- Closes the rear of a servo motor and carries its rear bearing, resolver and two cable outlets.
- Datum: front joint face and shaft axis, seen from the shaft end. Depths run rearward, angles from the right toward the top.
- Stator housing: 126 mm square. The Ø112 stator stack stands 4 out of it. Four M5 tie screws at radius 62.5, from 59°; one Ø4 dowel, 4 out, at 31°.
- Bearing Ø47 x 14 from depth 9; its ring slides, with a 2.2 spring behind.
- Resolver Ø52 from depth 29, flange 5 thick; three M4 clamp screws at radius 30.3.
- Cover at depth 60: four M3 at radius 46, from 75°.
- Power connector: height 63.5, 13 right, depth 14; M3 20 apart, Ø15 hole.
- Earth terminal for its earth lead: one M4 screw from the front at radius 46, -15°, depth 26.5.
- Module foot: height 62, 19.5 left, depth 29; M3 16.4 apart, Ø17.56 pilot. The module's Ø13.9 neck comes down through it to height 54.5 and seals with an O-ring in a Ø14 bore; its lead runs on to the resolver.
- Coil ends and leads reach radius 53, depth 29.
- 500 N across the bearing; coolant splash; 20,000 a year.

One piece has to hold the bearing true to the stator and still offer faces to the rear and above. I choose a die casting in A380: the cup, pads and bosses come from the die, and only fits, faces, holes and threads are cut.

The shield centres on the stack, not on the housing. Its Ø112.04 seat is cut from the same side as the bearing bore, so the two run true. The seat is 5 deep for a stack that stands out 4, so the joint face closes first. The bearing bore is Ø47.01, which lets the ring slide, and ends at 25.2: 9 + 14 + 2.2 for the spring.

The floor is 3.5 thick, and four gussets tie the 4.5 mm hub wall to it. The sides taper by 5.5° toward the rear, which frees them from the die. The resolver's seat is 5 deep, so its flange ends flush with the clamp face. Threads in both top pads are blind, because they lie outside the seals.

The part in CadQuery (millimetres):

```python
"""Rear shield.

y = 0 is the front joint face, and +y runs rearward. BODY_Y, SHIELD_Y, REAR_BEARING_Y, RESOLVER_Y, POWER_Y and MODULE_Y
are counted from the motor's flange face, which lies 92 ahead of the joint face.
"""

import math
import cadquery as cq

HALF = 63  # half the width over the flats
FLANK = 39.5  # where the hollowed corners begin
LOBE_R, HOLLOW_R = 6, 10
SEAM = 0.5  # chamfer of the castings where they meet the stator housing
STOCK = 0.5  # on faces that are machined after casting
DRAFT_IN = 3
DRILL_POINT = 140
LEAD_IN = 0.5
SMALL_LEAD_IN = 0.3
THREADS = {2.5: (0.45, 2.05), 3: (0.5, 2.5), 4: (0.7, 3.3), 5: (0.8, 4.2), 8: (1.25, 6.8)}  # pitch, tap drill
BODY_Y, BODY_L = 42, 50  # the stator housing
SHIELD_Y = BODY_Y + BODY_L
PANEL_HALF = 19.5
CORED_LEAD = 3.8
FLANGE_SCREW_A = (62.5, 31)
REAR_BEARING, REAR_BEARING_Y = (20, 47, 14, 28.6, 7.9, 1), 101  # 6204
WAVE_H = 2.2
LOBE_START = 26
TIE = (62.5, 59)  # radius, angle
DOWEL = FLANGE_SCREW_A
DOWEL_D = 4
DOWEL_OUT = 4
RESOLVER_Y = 121
RESOLVER_D = 52
CLEAT_R = 30.3
CLEAT_ANGLE = 90
BRIDGE_R, BRIDGE_SIZE, BRIDGE_DEPTH = 27.6, (20, 12), 0.3  # a relief: each cleat bears only with its heel and its nose
SHIELD_L, SHIELD_HALF, SHIELD_FLANK, SHIELD_EDGE_R = 34, 59.8, 38.9, 3.5
SHIELD_PANEL_Y, SHIELD_PANEL_DEPTH = 5, 0.6
SHIELD_WALL, SHIELD_ROOM_R, SHIELD_BAY, TOP_BAY = 3.5, 55.3, 57.5, 55.8
STACK_SEAT_D, STACK_SEAT_L = 112.04, 5  # it fits over the end of the stack, and never bottoms on it
REAR_HUB_R, REAR_HUB_Y, REAR_WEB_D = 28, 8, 39
REAR_SEAT_D = 47.01  # the outer ring slides
REAR_SEAT_END = REAR_BEARING_Y + REAR_BEARING[2] + WAVE_H - SHIELD_Y
RESOLVER_SEAT_D, RESOLVER_SEAT_Y, CLEAT_FACE_R = RESOLVER_D + 0.04, RESOLVER_Y - SHIELD_Y, 36.8  # the resolver's seat
CUP_IN_R, CUP_OUT_R, CUP_END = 38, 42.8, 60
COVER_SCREW, COVER_LUG_R = (46, 75), 3.6
EARTH = (COVER_SCREW[0], COVER_SCREW[1] - 90)
EARTH_Y = 26.5
LEAD_WINDOW = [(-29.5, 21.5, 2), (-22.7, 21.5, 2), (-16.5, 27, 10), (-9, 31, 2)]  # its lower edge; it opens the neck's hole to the cup
POWER_PAD_X, POWER_PAD_END = (-0.5, 27), 27
MODULE_PAD_X, MODULE_PAD_Y = (-33.5, -5.5), (15, 43.5)
REAR_POCKET, REAR_POCKET_D = (61, 59), 6.5
PAD_HOLE_DEPTH = 10  # for the leads, through the wall
PAD_THREAD, PAD_RUN_OUT = 4.3, 2  # blind, as they lie outside the O-rings; the run-out in pitches
POWER_X, POWER_Y, POWER_Z = 13, 106, 63.5
POWER_SCREW_PITCH = 20
POWER_HOLE_D = 15
MODULE_X = -19.5
MODULE_Y = 121
MODULE_Z = 67.5
FOOT_H = 5.5
FOOT_SCREW_PITCH = 16.4
FOOT_SEAT_D, FOOT_SEAT_L = 17.6, 3.3
NECK_SEAT_D = 14


def lean(length, degrees):
    return length * math.tan(math.radians(degrees))


def polar(radius, degrees):
    return radius * math.cos(math.radians(degrees)), radius * math.sin(math.radians(degrees))


def pattern(radius, first, count):
    return [polar(radius, first + 360 / count * k) for k in range(count)]


def turned(corners, degrees):
    c, s = polar(1, degrees)
    return [(x * c - y * s, x * s + y * c, *rest) for x, y, *rest in corners]


def fourfold(corners):
    return [c for k in range(4) for c in turned(corners, 90 * k)]


def mirrored(corners):
    """The corners given, then their mirror images in the x axis."""
    return [*corners, *[(x, -y, *rest) for x, y, *rest in corners[::-1]]]


def square_pattern(pitch, x=0, y=0):
    return [(x + i * pitch / 2, y + j * pitch / 2) for i, j in ((1, 1), (-1, 1), (-1, -1), (1, -1))]


def outline(workplane, corners):
    """A closed wire on the workplane, through corners (x, y) or (x, y, radius)."""
    for k, (x, y, *radius) in enumerate(corners):
        corner = cq.Vector(x, y)
        start, arc = corner, None
        if radius and radius[0]:
            r = radius[0]
            before, after = corners[k - 1], corners[(k + 1) % len(corners)]
            back = (cq.Vector(*before[:2]) - corner).normalized()
            ahead = (cq.Vector(*after[:2]) - corner).normalized()
            half_angle = back.getAngle(ahead) / 2
            reach = r / math.tan(half_angle)
            start = corner + back * reach
            arc = corner + (back + ahead).normalized() * (r / math.sin(half_angle) - r), corner + ahead * reach
        workplane = workplane.lineTo(start.x, start.y) if k else workplane.moveTo(start.x, start.y)
        if arc:
            workplane = workplane.threePointArc(*arc)
    return workplane.close()


def oblong(x0, x1, y0, y1, radius=0):
    return [(x0, y0, radius), (x1, y0, radius), (x1, y1, radius), (x0, y1, radius)]


def across(y):
    """The workplane across the shaft at y. It faces the shaft end, and its sketches are drawn in x and z."""
    return cq.Workplane("XZ", origin=(0, y, 0))


def level(z):
    return cq.Workplane("XY", origin=(0, 0, z))


def facing_front(body, points, y):
    return across(y).pushPoints(points).eachpoint(lambda at: body.val().moved(at), useLocalCoordinates=True)


def facing_rear(body, points, y):
    rear = cq.Workplane(cq.Plane(origin=(0, y, 0), xDir=(1, 0, 0), normal=(0, 1, 0)))
    return rear.pushPoints([(x, -z) for x, z in points]).eachpoint(lambda at: body.val().moved(at), useLocalCoordinates=True)


def facing_up(body, points, z):
    return level(z).pushPoints(points).eachpoint(lambda at: body.val().moved(at), useLocalCoordinates=True)


def spun(corners, plane="XZ"):
    """A body of revolution about z, from corners (radius, z), or, drawn on XY, about y, from corners (radius, y)."""
    return outline(cq.Workplane(plane), corners).revolve(360, (0, 0, 0), (0, 1, 0))


def lofted(*sections):
    """A body ruled between sections (y, corners) across the shaft."""
    wires = [outline(across(y), corners).val() for y, corners in sections]
    return cq.Workplane(obj=cq.Solid.makeLoft(wires, True))


def peg(d, height, draft, radius=0):
    """A drafted boss that stands on z = 0, or, with a negative height, a core pin that goes down from it."""
    return spun([(0, 0), (d / 2, 0), (d / 2 - lean(abs(height), draft), height, radius), (0, height)])


def boss(d, height, draft, radius):
    """A drafted boss, d across at its top, that blends into the face z = 0."""
    root = d / 2 + lean(height, draft)
    return spun([(0, -0.1), (root + radius, -0.1), (root + radius, 0), (root, 0, radius), (d / 2, height), (0, height)])


def drafted(section, depth, draft, radius):
    """The section, extruded down from z = 0, narrowing by the draft, its far edges rounded."""
    return section.extrude(depth, combine=False, taper=draft).faces(">Z").edges().fillet(radius).mirror("XY")


def core_pin(d, depth):
    """A cored lead for a drill, or a pocket that takes the metal out of a thick place."""
    return peg(d, -depth, 2.5, d / 5)


def point_length(d):
    return d / 2 / math.tan(math.radians(DRILL_POINT / 2))


def drill_depth(size, thread, run_out=3):
    return thread + run_out * THREADS[size][0]


def slip_hole(d, depth):
    return spun([(0, 0), (d / 2 + SMALL_LEAD_IN, 0), (d / 2, -SMALL_LEAD_IN), (d / 2, -depth), (0, -depth - point_length(d))])


def tapped_hole(size, thread, run_out=3):
    core, depth = THREADS[size][1], drill_depth(size, thread, run_out)
    return spun([(0, 0), (size / 2, 0), (size / 2, -thread), (core / 2, -thread), (core / 2, -depth), (0, -depth - point_length(core))])


def body_corners(half=HALF, flank=FLANK):
    """The body's section: a square with hollowed corners."""
    less = FLANK - flank
    return fourfold([(half, flank, LOBE_R - less), (flank, flank, HOLLOW_R + less), (flank, half, LOBE_R - less)])


def body_section(inset=0):
    return body_corners(HALF - inset, FLANK - inset)


TIE_SCREWS = pattern(*TIE, 4)
DOWELS, PLAIN_LOBES = pattern(*DOWEL, 4)[:1], pattern(*DOWEL, 4)[1:]
CLEAT_SCREWS = pattern(CLEAT_R, CLEAT_ANGLE, 3)
COVER_SCREWS = pattern(*COVER_SCREW, 4)
POWER_SCREWS = square_pattern(POWER_SCREW_PITCH, POWER_X, POWER_Y - SHIELD_Y)
FOOT_SCREWS = square_pattern(FOOT_SCREW_PITCH, MODULE_X, MODULE_Y - SHIELD_Y)
TIE_THREAD = 15
COVER_THREAD = 8
CLEAT_THREAD = 7.5
EARTH_THREAD = 7.5
DOWEL_SLIP = (DOWEL_D + 0.3, DOWEL_OUT + 1.5)
MODULE_PAD_Z = MODULE_Z - FOOT_H


def bayed_room(radius, bays):
    """A round room with flat bays (x0, x1, y0, y1) that thin the walls behind the flats."""
    section = cq.Workplane("XY").circle(radius).extrude(-1)
    for bay in bays:
        section = section.union(outline(cq.Workplane("XY"), oblong(*bay, 2.2)).extrude(-1))
    return section.faces(">Z").wires().toPending()


def pad(x0, x1, y0, y1, z0, z1):
    """A drafted block on the rear shield that rises from z0 to z1, and narrows toward y1."""
    less = lean(y1 - y0, 1)
    return lofted((y0, oblong(x0 - less, x1 + less, z0, z1 + less, 0.8)), (y1, oblong(x0, x1, z0, z1, 0.8)))


def lead_pocket():
    """Under the module's pad, through the shield's floor and the wall of the cup."""
    floor = SHIELD_L - SHIELD_WALL
    ceiling = TOP_BAY - lean(floor + STOCK, 2.2) - 0.9
    section = outline(cq.Workplane("XY"), [*LEAD_WINDOW, (LEAD_WINDOW[-1][0], ceiling, 2), (LEAD_WINDOW[0][0], ceiling, 2)])
    return facing_front(drafted(section, MODULE_PAD_Y[1] - 3 - floor, DRAFT_IN, 0.8), [(0, 0)], floor)


def rear_shield_casting():
    floor, rim = SHIELD_L - SHIELD_WALL, CUP_END + STOCK
    taper = math.degrees(math.atan((HALF - SHIELD_HALF) / (SHIELD_L - SEAM)))
    casting = lofted((SEAM, body_section()), (SHIELD_L, body_corners(SHIELD_HALF, SHIELD_FLANK)))
    casting = casting.faces(">Y").edges().fillet(SHIELD_EDGE_R)
    casting = casting.union(lofted((-STOCK, body_section(SEAM + STOCK)), (SEAM, body_section())))
    # label panels in both sides
    near, deep = HALF - lean(SHIELD_PANEL_Y - SEAM, taper), SHIELD_HALF - SHIELD_PANEL_DEPTH
    for k in range(2):
        casting = casting.cut(lofted(*[(y, turned(mirrored([(x + 4, PANEL_HALF + 4), (x, PANEL_HALF)]), 180 * k))
                                       for y, x in ((SHIELD_PANEL_Y, near + 0.05), (SHIELD_L, deep))]))
    # resolver cup with its four screw lugs
    casting = casting.union(facing_rear(boss(2 * CUP_OUT_R, rim - SHIELD_L, 1, 1.5), [(0, 0)], SHIELD_L))
    lug = peg(2 * (COVER_LUG_R + 0.4 + lean(rim - SHIELD_L, 1)), rim - SHIELD_L, 1)
    casting = casting.union(facing_rear(lug, COVER_SCREWS, SHIELD_L))
    casting = casting.union(pad(*POWER_PAD_X, SEAM, POWER_PAD_END, TOP_BAY - 4, POWER_Z + STOCK))
    casting = casting.union(pad(*MODULE_PAD_X, SEAM, MODULE_PAD_Y[1], 20, MODULE_PAD_Z + 0.2))
    # room for the rear coil ends and the leads
    left, right = MODULE_PAD_X[0] + 2, LOBE_START
    bays = [(left, right, 0, TOP_BAY), (-right, right, -SHIELD_BAY, 0), (0, SHIELD_BAY, -right, right), (-SHIELD_BAY, 0, -right, right)]
    room = drafted(bayed_room(SHIELD_ROOM_R, bays), floor + STOCK, 2.2, 0.8)
    casting = casting.cut(facing_front(room, [(0, 0)], -STOCK))
    casting = casting.cut(lead_pocket())
    # cored leads and pockets in the lobes
    for points, d, depth in ((TIE_SCREWS, CORED_LEAD, TIE_THREAD - 1), (DOWELS + PLAIN_LOBES[1:], DOWEL_D - 0.6, 6)):
        casting = casting.cut(facing_front(core_pin(d, depth), points, -STOCK))
    for points, depth in ((pattern(*REAR_POCKET, 4), 13), ([polar(REAR_POCKET[0], DOWEL[1] + a) for a in (0, 180, 270)], 24)):
        casting = casting.cut(facing_rear(core_pin(REAR_POCKET_D, depth), points, SHIELD_L))
    # bearing hub, its gussets, and the bosses of the cleats and the earth screw
    hub = spun([(0, 0), (REAR_HUB_R + 2.5, 0), (REAR_HUB_R + 1, 1.5, 2), (REAR_HUB_R, floor - REAR_HUB_Y + STOCK),
                (0, floor - REAR_HUB_Y + STOCK)])
    casting = casting.union(facing_front(hub, [(0, 0)], floor))
    for k in range(4):
        casting = casting.union(lofted(*[(y, turned(oblong(REAR_HUB_R - 2, reach, -half, half), 90 * k))
                                         for y, reach, half in ((floor, 51, 1.6), (floor - 9, REAR_HUB_R + 2, 1.1))]))
    casting = casting.union(facing_front(peg(9.5, 9.5, DRAFT_IN, 1), CLEAT_SCREWS, floor))
    casting = casting.union(facing_front(peg(10, floor - EARTH_Y + STOCK, DRAFT_IN), [polar(*EARTH)], floor))
    casting = casting.cut(facing_front(core_pin(THREADS[4][1] - 0.4, EARTH_THREAD), [polar(*EARTH)], EARTH_Y - STOCK))
    seat, web, socket, socket_y = REAR_SEAT_D / 2 - STOCK, REAR_WEB_D / 2, RESOLVER_D / 2 - STOCK, RESOLVER_SEAT_Y + STOCK
    return casting.cut(spun([(0, REAR_HUB_Y - STOCK), (seat + 0.3, REAR_HUB_Y - STOCK), (seat - 0.3, REAR_SEAT_END - STOCK, 0.8),
                             (web + 0.3, REAR_SEAT_END - STOCK), (web, socket_y),
                             (socket - 0.1, socket_y, 0.8), (socket + 0.2, SHIELD_L + STOCK), (CUP_IN_R - 0.4, SHIELD_L + STOCK, 0.8),
                             (CUP_IN_R + 0.5, rim), (0, rim)], "XY"))


def make_rear_shield():
    far = 2 * HALF
    seat, socket, stack = REAR_SEAT_D / 2, RESOLVER_SEAT_D / 2, STACK_SEAT_D / 2
    shield = rear_shield_casting()
    # from the front: joint face, hub face, seats for the bearing and the stack, threads and dowel hole
    shield = shield.cut(spun([(0, -1), (far, -1), (far, 0), (REAR_HUB_R + 3, 0), (REAR_HUB_R + 3, REAR_HUB_Y), (seat + LEAD_IN, REAR_HUB_Y),
                              (seat, REAR_HUB_Y + LEAD_IN), (seat, REAR_SEAT_END), (0, REAR_SEAT_END)], "XY"))
    shield = shield.cut(spun([(REAR_HUB_R + 3, 0), (stack + SMALL_LEAD_IN, 0), (stack, SMALL_LEAD_IN), (stack, STACK_SEAT_L),
                              (REAR_HUB_R + 3, STACK_SEAT_L)], "XY"))
    shield = shield.cut(facing_front(tapped_hole(5, TIE_THREAD), TIE_SCREWS, 0))
    shield = shield.cut(facing_front(slip_hole(*DOWEL_SLIP), DOWELS, 0))
    shield = shield.cut(across(EARTH_Y).pushPoints([polar(*EARTH)]).circle(6).extrude(1))
    shield = shield.cut(facing_front(tapped_hole(4, EARTH_THREAD), [polar(*EARTH)], EARTH_Y))
    # from the rear: rim, cleat face, resolver seat and threads
    shield = shield.cut(spun([(0, RESOLVER_SEAT_Y), (socket, RESOLVER_SEAT_Y), (socket, SHIELD_L - LEAD_IN), (socket + LEAD_IN, SHIELD_L),
                              (CLEAT_FACE_R, SHIELD_L), (CLEAT_FACE_R, CUP_END),
                              (far, CUP_END), (far, CUP_END + 1), (0, CUP_END + 1)], "XY"))
    shield = shield.cut(facing_rear(tapped_hole(3, COVER_THREAD), COVER_SCREWS, CUP_END))
    shield = shield.cut(across(SHIELD_L).polarArray(BRIDGE_R, CLEAT_ANGLE, 360, 3).slot2D(*BRIDGE_SIZE, 90).extrude(BRIDGE_DEPTH))
    shield = shield.cut(facing_rear(tapped_hole(4, CLEAT_THREAD), CLEAT_SCREWS, SHIELD_L))
    # from above: both pads, with their lead holes and threads
    shield = shield.cut(outline(level(POWER_Z), oblong(POWER_PAD_X[0] - 2, POWER_PAD_X[1] + 2, -1, POWER_PAD_END + 1)).extrude(2))
    shield = shield.cut(outline(level(MODULE_PAD_Z), oblong(MODULE_PAD_X[0] - 2, MODULE_PAD_X[1] + 2, MODULE_PAD_Y[0], MODULE_PAD_Y[1] + 1)).extrude(2))
    shield = (
        shield.copyWorkplane(level(POWER_Z))
        .pushPoints([(POWER_X, POWER_Y - SHIELD_Y)])
        .hole(POWER_HOLE_D, PAD_HOLE_DEPTH)
        .copyWorkplane(level(MODULE_PAD_Z))
        .pushPoints([(MODULE_X, MODULE_Y - SHIELD_Y)])
        .cskHole(FOOT_SEAT_D, FOOT_SEAT_D + 2 * SMALL_LEAD_IN, 90, FOOT_SEAT_L)
        .copyWorkplane(level(MODULE_PAD_Z - FOOT_SEAT_L))
        .pushPoints([(MODULE_X, MODULE_Y - SHIELD_Y)])
        .cskHole(NECK_SEAT_D, NECK_SEAT_D + 2 * LEAD_IN, 90, PAD_HOLE_DEPTH - FOOT_SEAT_L)
    )
    for screws, z in ((POWER_SCREWS, POWER_Z), (FOOT_SCREWS, MODULE_PAD_Z)):
        shield = shield.cut(facing_up(tapped_hole(3, PAD_THREAD, PAD_RUN_OUT), screws, z))
    return shield


result = make_rear_shield()
```
